The front of our simulator's screen shell needs an open, patterned panel that carries the name badge.

It stands 12 mm in front of the shell on sleeves. Measured from the shell's centre line, M5 screws come at 178 mm to each side, in two rows 152 mm apart in height. Marketing wants to be able to lower the panel by up to 60 mm from its top position, in which its centre lies 50 mm below the upper row. The badge is a plate of 128 x 100 mm with M3 screws 58.5 mm to each side of its middle and 45 mm above and below. It sits in the panel's centre.

Support arms begin 215 mm from the centre line. It carries nothing but the badge, though it shakes with the machine and must stay light. 60 a year.

An open pattern keeps it light, so I cut a honeycomb from 3 mm 5052 aluminium by laser and powder-coat it. There are 27 hexagons, 46 mm across flats at 58.5 mm pitch, which leaves webs 12.5 mm wide.

The pitch isn't arbitrary: it equals the badge's screw distance from the middle. All four M3 threads therefore land in the middle of a web. Three millimetres of sheet gives six turns of M3 thread, enough for a small badge.

At each side an upright strip, 26 mm wide and 248 mm high, holds two slots for the M5 screws. Each slot gives 60 mm of travel. With the screws at the slots' lower ends the panel is at its highest and can only go down, as asked. Overall it is 376 mm wide, so it stays 27 mm clear of the arms on each side. The upper and lower edges follow the hexagons.

CAD program (build123d, mm):

```python
"""Badge plate."""

from math import cos, radians
from build123d import *

CLEAR = {3: 3.4, 4: 4.5, 5: 5.5, 6: 6.6, 8: 9, 10: 11, 12: 13.5}
SHELL_T = 3
BADGE_HEX = 46
BADGE_PITCH = 58.5
BADGE_Z = 1562
BADGE_SCREWS = [(x, z) for x in (-178, 178) for z in (1460, 1612)]
BADGE_CENTRE_SCREWS = [(x, y) for x in (-BADGE_PITCH, BADGE_PITCH) for y in (-45, 45)]
COS30 = cos(radians(30))


def holes(points, d):
    with Locations(*points):
        Circle(d / 2, mode=Mode.SUBTRACT)


def slots(points, length, width, angle=0):
    with Locations(*points):
        SlotOverall(length, width, rotation=angle, mode=Mode.SUBTRACT)


def mirrored(points):
    """Half an outline, closed by its image across the y axis."""
    return [*points, *[(-x, y) for x, y in reversed(points) if x]]


rise = BADGE_PITCH * COS30
cells = [(BADGE_PITCH * (i + row % 2 / 2), rise * row) for row in range(-2, 3) for i in range(-3, 3)]
cells = [(x, y) for x, y in cells if abs(x) < 2.6 * BADGE_PITCH]
with BuildPart() as part:
    with BuildSketch():
        RectangleRounded(2 * 168, 4 * rise, 4)
        with Locations(*mirrored([(BADGE_SCREWS[-1][0] - 3, 0)])):
            RectangleRounded(26, 248, 10)
        with Locations(*[p for p in cells if abs(p[1]) > 1.5 * rise]):
            RegularPolygon(BADGE_PITCH / 2 + 1, 6, major_radius=False, rotation=30)
        with Locations(*cells):
            RegularPolygon(BADGE_HEX / 2, 6, major_radius=False, rotation=30, mode=Mode.SUBTRACT)
        slots([(x, z - BADGE_Z + 30) for x, z in BADGE_SCREWS], 60 + CLEAR[5], CLEAR[5], 90)
        holes(BADGE_CENTRE_SCREWS, 3)
    extrude(amount=SHELL_T)

result = part.part
```
